A handling robot stands on a hollow steel pedestal. This part is one side of the square box between the pedestal's floor plate and its top plate.

- The two plates are parallel, 150 mm apart. The floor plate is 20 mm thick and 1,000 mm square, the top 25 mm thick and 640 mm square.
- The closed box measures 580 mm square outside and is centred on both plates.
- Both plates are weldable structural steel.
- The robot's tilting moment is up to 14 kN m, in any direction.
- Wash-room air with spray; the finished pedestal is painted.
- The box has four sides. One drawing should serve all of them.
- 400 a year.

The load is small for steel. If two opposite sides take the whole moment, each carries about 14,000 / 0.568 ≈ 25 kN. On a section of 568 × 12 mm that is under 4 MPa. So I use plain S235 plate, 12 mm thick, which leaves a good edge for fillet welds along both plates.

To make all four sides alike, I set them like a pinwheel: each one starts flush with the outer corner and ends against the face of the next. The length is therefore 580 − 12 = 568 mm, and the height is the full 150 mm. No mitres or left and right versions are needed.

The outline is a bare rectangle without holes. A laser cuts it in one pass, and the square edges seat directly on the plates for welding. Paint follows once the pedestal is complete.

The model, in CadQuery:

```python
"""Riser wall, drawn lying flat: x runs along the wall from the middle of the box, y up from the floor plate, and z outward from the wall's inner face."""

import cadquery as cq

RISER = 580
RISER_H = 150
RISER_T = 12

result = (
    cq.Workplane("XY", origin=(-RISER / 2, 0, 0))
    .box(RISER - RISER_T, RISER_H, RISER_T, centered=False)
)
```
